At two diagonally opposite corners of a small belt conveyor, this plate holds one end of a spindle against the frame's side. Take the spindle axis and that side face as datum. The bearing is 12 × 24 × 6 mm, its inboard face 2.5 mm inside the side face, and it carries about 235 N of belt pull.

The frame has a slot with an 8 mm mouth, centred 3 mm above the axis. Two M6 screws, 75 and 118 mm from the axis, clamp the plate to a bar in it. Along the frame's bottom edge, 27 mm below the axis, a lip stands out 1.5 mm and is 2.5 mm high. A third M6 screw, 20.5 mm from the axis toward the frame and 9 mm below it, holds the drive on the mirrored plate; here a 10 mm long one only fills the hole.

At the tension end a 6 × 6 mm rack pushes the plate outward with 235 N, 27.5 mm inside the side face and 5.6 mm below the axis. There the frame's end must be readable between 60 and 70 mm from the axis. For a belt change it comes in to 35 mm, where it always stands at the drive end. The spindle's drum, 32 mm in diameter, ends 3.5 mm inside the side face, and the belt runs off its top and bottom toward the frame. Dry hall; 2,000 a year.

Bearing seat, guide and rack lug in one piece, 2,000 times a year, suit a die casting in A380 aluminium, bored, drilled and powder coated.

- **Plate:** 6 mm thick, cored 2.5 mm deep behind to keep the walls even. The lower edge is relieved 2 mm for the frame's lip.
- **Bearing pocket:** cast undersize, then bored to 24.01 mm and 6.25 mm deep. The extra 0.25 mm takes up tolerance in the frame's width. The floor is relieved in the middle, so only the outer ring touches.
- **Tongue:** 7.7 mm high in the 8 mm slot mouth, so the plate slides straight.
- **Lug:** 30 mm long, 10 × 14 mm at the root and hollowed behind, with a notch for the rack's end. 235 N × 27.5 mm = 6.5 Nm gives about 45 MPa at the root.
- **Marks:** two notches in the top edge, 60 and 70 mm from the axis.

The screw heads sit in 3 mm deep seats. A tapped M6 boss stands beside the bearing.

CAD program (CadQuery, mm):

```python
"""Left head plate.

Origin on the spindle axis, in the frame's side face: x toward the frame, y up, z outward.
Constants ending in _Z are heights from the axis, drawn along y; SIDE and RACK_Y count from the belt's middle.
"""

import math
import cadquery as cq

SPINDLE_R = 16
M6_CLEAR = 6.6
SIDE = 51
WALL = 2.5
SKIRT_Z = -27
SLOT_Z = 3
SLOT_MOUTH = 8
RETRACT, TAKE_UP, LUG_X = 25, 10, 35  # the idler goes in for a belt change, and out from the first tension mark to the last
HEAD_L, HEAD_T, DRAFT, PARTING, SCREW_SEAT = 128, 6, 3, 2, 3
HEAD_HOLES, THIRD_HOLE = [(75, SLOT_Z), (118, SLOT_Z)], (20.5, -9)
BOSS_H, THIRD_BOSS, SHAFT_HOLE, LUG_H, LUG_Z, LUG_SIZE, LUG_HOLLOW = 2.5, 7, 13, 30, -5, (10, 14), 3.5
LUG_SIZE = (10, 14)
BEARING, END_FLOAT = (12, 24, 6), 0.25  # 6901, with room for the frame's tolerance in width
MODULE = 1
TEETH = 12
SHIFT = 0.6
RACK = 6
RACK_Y = 23.5
RACK_Z = SLOT_Z - MODULE * (TEETH / 2 + SHIFT)
RACK_SEAT = 3  # notch for the rack's end in the head plate's lug


def cone(r1, r2, height, x, y, z):
    """An upright cone that stands on the given point."""
    return cq.Solid.makeCone(r1, r2, height, cq.Vector(x, y, z))


def head_casting():
    """The left head plate as it leaves the die."""
    diagonal = SPINDLE_R / math.sqrt(2)
    mid = math.radians(157.5)
    plate = (
        cq.Workplane("XY")
        .moveTo(0, SPINDLE_R)
        .threePointArc((SPINDLE_R * math.cos(mid), SPINDLE_R * math.sin(mid)), (-diagonal, -diagonal))
        .lineTo(-SKIRT_Z - SPINDLE_R * math.sqrt(2), SKIRT_Z)
        .lineTo(HEAD_L - 4, SKIRT_Z)
        .tangentArcPoint((HEAD_L, SKIRT_Z + 4), relative=False)
        .lineTo(HEAD_L, SPINDLE_R - 4)
        .tangentArcPoint((HEAD_L - 4, SPINDLE_R), relative=False)
        .close()
        .extrude(PARTING)
        .faces(">Z").wires().toPending()
        .extrude(HEAD_T - PARTING, taper=DRAFT)
    )
    plate = (
        plate.union(cone(12.5, 12, 0.8, 0, 0, HEAD_T))
        .union(cone(SPINDLE_R - 0.5, SPINDLE_R - 0.3, BOSS_H, 0, 0, -BOSS_H))
        .union(cone(5.6, 6, THIRD_BOSS, *THIRD_HOLE, -THIRD_BOSS))
        .cut(cone(2.2, 1.9, THIRD_BOSS + PARTING - 0.5, *THIRD_HOLE, -THIRD_BOSS))  # cored for the tap drill
    )

    # tongue that keys into the side slot
    tongue = cq.Sketch().rect(HEAD_L - LUG_X - 2, SLOT_MOUTH - 0.3).vertices().fillet(1)
    plate = plate.union(
        cq.Workplane("XY", origin=((LUG_X + HEAD_L) / 2, SLOT_Z, 0)).placeSketch(tongue).extrude(-1.5, taper=DRAFT)
    )

    # ribbed lug that the rack pushes
    left, low, high = LUG_X - LUG_SIZE[0], LUG_Z - LUG_SIZE[1] / 2, LUG_Z + LUG_SIZE[1] / 2
    hollow = LUG_SIZE[1] / 4
    lug = (
        cq.Sketch()
        .polygon([
            (left, low), (LUG_X, low), (LUG_X, high), (left, high),
            (left, LUG_Z + hollow), (left + LUG_HOLLOW, LUG_Z + hollow),
            (left + LUG_HOLLOW, LUG_Z - hollow), (left, LUG_Z - hollow),
            (left, low),
        ])
        .vertices()
        .fillet(1.2)
    )
    plate = plate.union(cq.Workplane("XY").placeSketch(lug).extrude(-LUG_H, taper=1.2))

    # seat of the rack
    seat_z = RACK_Y + RACK / 2 - SIDE + 0.1
    flare = 2 * (2 * RACK) * math.tan(math.radians(1))
    plate = plate.cut(
        cq.Workplane("XY", origin=(LUG_X - RACK_SEAT + RACK / 2, RACK_Z + MODULE - RACK / 2, seat_z - 2 * RACK))
        .rect(RACK + flare, RACK + 0.1 + flare)
        .extrude(2 * RACK, taper=1)
    )

    # cored out behind
    core = cq.Sketch().rect(HEAD_L - LUG_X - 8, 17).vertices().fillet(3)
    plate = plate.cut(
        cq.Workplane("XY", origin=((LUG_X + HEAD_L) / 2, -12, 0))
        .placeSketch(core)
        .extrude(2.5, taper=10)
        .faces(">Z").edges().fillet(1.5)
    )

    # room for the frame's lip
    plate = plate.cut(
        cq.Workplane("XY", origin=(LUG_X - 1, SKIRT_Z + WALL + 0.3 - 5, 0)).box(HEAD_L, 5, PARTING, centered=False)
    )

    plate = plate.cut(cone(BEARING[1] / 2 - 0.4, BEARING[1] / 2 - 0.75, BEARING[2] - 0.4, 0, 0, -BOSS_H))
    plate = plate.cut(cone(9.5, 9, BEARING[2] + 0.8, 0, 0, -BOSS_H))

    screw_seat = cq.Workplane(obj=cone(5.6, 6, HEAD_T, 0, 0, 0)).faces("<Z").edges().fillet(0.5)
    for x, y in (*HEAD_HOLES, THIRD_HOLE):
        plate = plate.cut(screw_seat.translate((x, y, SCREW_SEAT)))

    for x in (LUG_X + RETRACT, LUG_X + RETRACT + TAKE_UP):  # tension marks
        plate = plate.cut(cone(0.7, 1.1, HEAD_T, x, SPINDLE_R, PARTING))
    return plate


right = False
shaft = False

plate = head_casting().cut(
    cq.Workplane("XY", origin=(0, 0, -BOSS_H)).circle(BEARING[1] / 2 + 0.005).extrude(BEARING[2] + END_FLOAT)
)
plate = (
    plate.copyWorkplane(cq.Workplane("XY", origin=(0, 0, 2 * HEAD_T)))
    .pushPoints(HEAD_HOLES)
    .hole(M6_CLEAR)
    .pushPoints([THIRD_HOLE])
    .hole(6)
)
if shaft:
    plate = plate.pushPoints([(0, 0)]).hole(SHAFT_HOLE)
if right:
    plate = plate.mirror("YZ")

result = plate
```
